This nut moves a machine carriage along a ball screw. Measure from the flange's seating face, barrel side positive; 0° is level.

1. Balls: 2.381 mm on a 12.3 mm circle, right-hand lead 4 mm, crossing 0° at 13.3 mm. Shaft: 11.95 mm.
2. Three ball deflectors, fitted from inside: bodies 7.9 mm round, then staked hot to 8.5 mm heads beyond radius 9.2 mm, at 5.67 mm/−147°, 11 mm/−27° and 16.33 mm/93°.
3. Rubber wipers, 16.7 mm across and 2 mm wide, seated at 23.4 and −4.4 mm. Keys: 1.9 mm round, 0.8 mm high, at radius 7.1 mm, at −72° and 108°.
4. Wiper clips: 0.5 mm wire, 17.5 mm over corners.
5. Carriage: 22 mm H7 bore; M4 screws on a 32 mm circle at 0, ±45, 135, 180 and 225°; 17 mm of room above and below the axis.
6. Grease nipple: M6 x 1, 5.5 mm thread.
7. Thrust, either way: 4 kN turning, for a million turns; 6.7 kN at rest.
8. Quantity: 20,000 a year.

Rolling balls need a hard raceway, while the flange and the thin walls round the windows need a tough core. That calls for case-hardened 20MnCr5. A 42 mm bar would weigh about 380 g for a part of some 95 g, so the blank is forged, then turned, chased and milled. Lapping finishes the raceway after hardening; the barrel and seating face are ground, with a relief between them for the wheel.

The groove is a pointed arch of 1.28 mm radius, which takes thrust both ways. It opens beside each window, so that a ball meets no step and takes its load gently.

The flange is 8 mm thick, with flats 30 mm apart to fit the height. The M6 port lies midway between two bolt holes and leaves 0.5 to 1 mm of wall to each face. Its 2 mm grease way is offset by 1.4 mm, so that it opens behind the wiper's seat.

Each wiper recess is 16.5 mm across, which squeezes the rubber by 0.2 mm.

CAD program (CadQuery, mm):

```python
"""Nut body."""

import cadquery as cq
from math import atan, cos, degrees, pi, radians, sin, sqrt

LEAD = 4
BALL_CIRCLE = 12.3
ARCH_R = 1.28
ARCH_RADIAL, ARCH_ACROSS = 0.063, 0.053  # each arc's centre beyond the ball's: 0.042 of axial play
LEAD_ANGLE = degrees(atan(LEAD / (pi * BALL_CIRCLE)))
CHAMFER = 0.5
BARREL_D, BARREL_L = 22, 27
BARREL_GROUND_D = BARREL_D - 0.01  # g6, for an H7 housing
FLANGE_D, FLANGE_T, FLATS = 42, 8, 30
BOLT_CIRCLE, BOLT_HOLE = 32, 4.5  # for M4
BOLT_ANGLES = (-45, 0, 45, 135, 180, 225)
NECK_D, RELIEF_R = 20.8, 1.25  # grinding relief between barrel and flange
RELIEF_DEPTH = 0.2  # in the flange, as deep as a round insert goes sideways
BORE_D = 12.8
RECESS_D = 16.5
RECESS_DEPTH = 3.6
CLIP_GROOVE_D, CLIP_GROOVE_W, LIP = 17.5, 0.8, 1
NOTCH_D, NOTCH_DEPTH, NOTCH_AT, NOTCH_ANGLE = 2, 1, 7.1, -45  # in the recess's floor, for the wiper's key
PORT_D, PORT_PITCH, PORT_ANGLE = 6, 1, -22.5  # M6, which also takes a DIN 71412 nipple
PORT_THREAD_L, PORT_CORE_L = 7.5, 9.5
GREASE_WAY_D, GREASE_WAY_OFFSET = 2, 1.4  # off the port's axis, so that it opens behind the wiper's seat
WINDOW_D, WINDOW_Z, WINDOW_ANGLE = 8, 11, -27  # the middle window
LEDGE_D, LEDGE_AT = 8.5, 9.2  # the window's counterbore, and its floor from the screw's axis
CIRCUITS = 3
WINDOW_STEP = 360 + 360 / CIRCUITS  # degrees of groove from one window to the next
WINDOWS = [(WINDOW_ANGLE + k * WINDOW_STEP, WINDOW_Z + k * LEAD * WINDOW_STEP / 360) for k in (-1, 0, 1)]
GROOVE_Z = WINDOW_Z + LEAD / 2 - LEAD * WINDOW_ANGLE / 360  # where the groove crosses +x
LEAD_IN_D, LEAD_IN_R = 8, 1.45  # a disc with a round rim
LEAD_IN_ANGLE, LEAD_IN_AT = 25, (3.45, 0, -1.6)  # its centre, from the screw's axis level with the window's middle
WIPER_W, BLADE_W = 2, 0.8  # seated, the wiper leaves 0.6 of the clip's groove open


def groove_near(z, through=GROOVE_Z):
    """The nearest height to z at which the groove crosses +x."""
    return through + LEAD * round((z - through) / LEAD)


def turned(x=0, z=0, at=(0, 0, 0)):
    """A place turned about x or z."""
    return cq.Location(at, (x, 0, z))


RETURNS = [turned(z=angle, at=(0, 0, z)) for angle, z in WINDOWS]
LEAD_INS = [
    (place * turned(x=flip) * turned(z=LEAD_IN_ANGLE) * cq.Location(LEAD_IN_AT)).toTuple()[0]
    for place in RETURNS
    for flip in (0, 180)
]
BLADE_DEPTH = RECESS_DEPTH - WIPER_W + BLADE_W / 2
WIPERS = [
    turned(z=360 * (z - GROOVE_Z) / LEAD, at=(0, 0, z)) * turned(x=flip)
    for z, flip in ((BARREL_L - BLADE_DEPTH, 0), (BLADE_DEPTH - FLANGE_T, 180))
]
KEY = turned(z=NOTCH_ANGLE) * cq.Location((NOTCH_AT, 0, BLADE_W / 2 - WIPER_W))


def nut_groove():
    """One turn of the groove, its section drawn in (radius, across the groove)."""
    middle = BALL_CIRCLE / 2 - ARCH_RADIAL
    half = sqrt(ARCH_R**2 - ARCH_ACROSS**2)
    top = ARCH_R - ARCH_ACROSS
    return (
        cq.Workplane("XZ")
        .transformed(rotate=(LEAD_ANGLE, 0, 0))
        .moveTo(middle + half, 0)
        .threePointArc((middle, top), (middle - half, 0))
        .threePointArc((middle, -top), (middle + half, 0))
        .close()
        .sweep(cq.Workplane(obj=cq.Wire.makeHelix(LEAD, LEAD, BALL_CIRCLE / 2)), isFrenet=True)
    )


def radial(angle, z, r):
    """A plane at radius r of the nut that looks outward."""
    x, y = cos(radians(angle)), sin(radians(angle))
    return cq.Workplane(cq.Plane(origin=(x * r, y * r, z), xDir=(0, 0, 1), normal=(x, y, 0)))


turn = nut_groove().val()
ends = (cq.Workplane("XY", origin=(0, 0, BARREL_L)), cq.Workplane("YX", origin=(0, 0, -FLANGE_T)))

flat_end = sqrt(FLANGE_D**2 - FLATS**2) / 2
nut = (
    cq.Workplane("XY")
    .moveTo(-flat_end, FLATS / 2)
    .lineTo(flat_end, FLATS / 2)
    .threePointArc((FLANGE_D / 2, 0), (flat_end, -FLATS / 2))
    .lineTo(-flat_end, -FLATS / 2)
    .threePointArc((-FLANGE_D / 2, 0), (-flat_end, FLATS / 2))
    .close()
    .extrude(-FLANGE_T)
    .edges("not |Z")
    .chamfer(CHAMFER)
    .union(cq.Workplane("XY").circle(BARREL_GROUND_D / 2).extrude(BARREL_L))
)
for end in ends:
    nut = nut.copyWorkplane(end).cboreHole(BORE_D, RECESS_D, RECESS_DEPTH)
back_rim = nut.faces("<Z").edges(cq.selectors.RadiusNthSelector(0))
nut = nut.faces(">Z").edges().add(back_rim).chamfer(CHAMFER)

for end in ends:  # clip grooves
    nut = nut.cut(end.workplane(offset=-LIP).circle(CLIP_GROOVE_D / 2).extrude(-CLIP_GROOVE_W))
for place in WIPERS:
    nut = nut.cut(cq.Workplane(cq.Plane(place * KEY)).circle(NOTCH_D / 2).extrude(-NOTCH_DEPTH))

nut = nut.cut(
    cq.Solid.makeTorus(
        NECK_D / 2 + RELIEF_R, RELIEF_R, cq.Vector(0, 0, RELIEF_R - RELIEF_DEPTH), cq.Vector(0, 0, 1)
    )
)
bolts = [(BOLT_CIRCLE / 2 * cos(radians(a)), BOLT_CIRCLE / 2 * sin(radians(a))) for a in BOLT_ANGLES]
nut = nut.cut(cq.Workplane("XY").pushPoints(bolts).circle(BOLT_HOLE / 2).extrude(-FLANGE_T))

turns = (BARREL_L + FLANGE_T) // LEAD + 2
groove = [turn.moved(cq.Location((0, 0, groove_near(-FLANGE_T) + k * LEAD))) for k in range(turns)]
nut = nut.cut(cq.Workplane("XY").newObject(groove))

for angle, z in WINDOWS:
    nut = nut.cut(radial(angle, z, 0).circle(WINDOW_D / 2).extrude(BARREL_D))
for angle, z in WINDOWS:
    nut = nut.cut(radial(angle, z, LEDGE_AT).circle(LEDGE_D / 2).extrude(BARREL_D))
for centre in LEAD_INS:
    nut = nut.cut(
        cq.Solid.makeTorus(LEAD_IN_D / 2 - LEAD_IN_R, LEAD_IN_R, cq.Vector(*centre), cq.Vector(0, 0, 1))
    )

port = [
    (PORT_D, PORT_THREAD_L, 0),
    (PORT_D - PORT_PITCH, PORT_CORE_L, 0),
    (GREASE_WAY_D, FLANGE_D / 2, GREASE_WAY_OFFSET),
]
for d, depth, aside in port:
    nut = nut.cut(radial(PORT_ANGLE, aside - FLANGE_T / 2, FLANGE_D / 2).circle(d / 2).extrude(-depth))

result = nut
```
